A small memory chip on a probe card's board needs a cover that keeps gloved fingers off it.

Measure from the centre of the slot in which the chip stands, on top of the insulating film round it:
- the slot is 11 mm wide and 24 mm long, with round ends;
- the chip lies within 6 × 16 mm and stands 1.65 mm above the film;
- the film is flat for at least 40 mm to either side and 70 mm to either end, and is the only thing to fix to;
- the cover may rise 5 mm, as a wafer passes above.

The air is clean and dry, at up to 85 °C. There is no load beyond a finger's touch. The yearly need is 100.

A shallow dome with a flat rim covers the chip and gives adhesive something to hold. Polycarbonate film 0.3 mm thick is warm-formed over a simple form; an injection mould would not pay for 100 pieces a year.

Inside, the dome is 11 × 24 mm at its foot, the same as the slot, and 2.2 mm high, which leaves 0.55 mm above the chip. Its walls slope by 15° and its top edge has a 1.5 mm inside radius, so the film draws without sharp corners and comes off the form easily. Outside it rises 2.5 mm, half of the room allowed.

The rim is 25 × 51 mm. Beside the dome it leaves 6.7 mm of flat on each side for adhesive, and more at the ends. The dome sits 3 mm off the middle of the rim's length.

The model, in CadQuery:

```python
"""Left patch."""

import cadquery as cq

PATCH, PATCH_T, PATCH_SHIFTS = (25, 51), 0.3, (3, -10)
BLISTER, BLISTER_H, BLISTER_R, BLISTER_DRAFT = (24, 11), 2.2, 1.5, 15


def make_blister(skin=0):
    return (
        cq.Workplane("XY")
        .slot2D(BLISTER[0] + 2 * skin, BLISTER[1] + 2 * skin, 90)
        .extrude(BLISTER_H + skin, taper=BLISTER_DRAFT)
        .faces(">Z")
        .edges()
        .fillet(BLISTER_R + skin)
    )


shift = PATCH_SHIFTS[0]

patch = (
    cq.Workplane("XY", origin=(0, shift, 0))
    .box(*PATCH, PATCH_T, centered=(True, True, False))
    .union(make_blister(PATCH_T))
    .cut(make_blister())
)

result = patch
```
